- A ring inside the inflatable door seal of a wafer dryer. It holds the seal's two feet down on the window while the crown swells outward.
- Datum: the seal's axis and middle plane.
- Window: a 279 mm spigot inside the ring. Nitrogen enters from one 2.5 mm hole in the spigot, on the middle plane.
- Seal: EPDM of 50 Shore A, 15 mm wide. Its feet stand on the spigot, each 5 mm wide and 2.5 high, with 5 mm between them. Under each foot runs a bead 0.6 mm high, which must be squeezed flat to seal.
- Hollow above the feet: 11 mm wide, out to 292 mm diameter.
- The seal is stretched over the ring by hand, and is changed yearly.
- Gas must reach the whole crown from the single inlet, at up to 2.4 bar.
- Dry nitrogen, 20 to 70 °C.
- 120 needed a year.

The feet push outward on this ring for a year at a time, at up to 70 °C. A plastic ring would creep and let the beads relax, so it is 6061 aluminium, turned in one closed piece and anodised.

Its section is a T. The outer band runs from 284 to 290 mm diameter. Its inside stands 2.5 mm off the spigot, exactly the height of a foot, so the 0.6 mm beads are pressed flat. At 10.6 mm wide it has 0.2 mm a side in the seal's hollow, and 1 mm under the crown. Its edges are broken by 0.4 mm, since the rubber is dragged over them.

A 4.5 mm rib between the feet keeps them apart. Its 280 mm bore leaves 0.5 mm round the spigot, and this gap leads the gas round from the one inlet. Four radial holes of 2.5 mm then pass it to the crown. The ring fits at any angle.

The part in CadQuery (millimetres):

```python
"""Seal core. The origin lies in its middle. The rib keeps the seal's feet apart, and the gas passes through it."""

import cadquery as cq

VENT_D = 2.5
SEAL_ROOT = 279
SEAL_FOOT_H = 2.5
CORE_D, CORE_W, CORE_BORE, CORE_RIB_W, CORE_HOLES = 290, 10.6, 280, 4.5, 4  # the ring inside the seal

ring = (
    cq.Workplane("XY")
    .circle(CORE_D / 2)
    .circle(SEAL_ROOT / 2 + SEAL_FOOT_H)
    .extrude(CORE_W / 2, both=True)
    .edges("%CIRCLE")
    .chamfer(0.4)
)
rib = (
    cq.Workplane("XY")
    .circle(CORE_D / 2)
    .circle(CORE_BORE / 2)
    .extrude(CORE_RIB_W / 2, both=True)
)
result = ring.union(rib)

vent = cq.Workplane("YZ").circle(VENT_D / 2).extrude(CORE_D)
for i in range(CORE_HOLES):
    result = result.cut(vent.rotate((0, 0, 0), (0, 0, 1), 45 + i * 360 / CORE_HOLES))
```
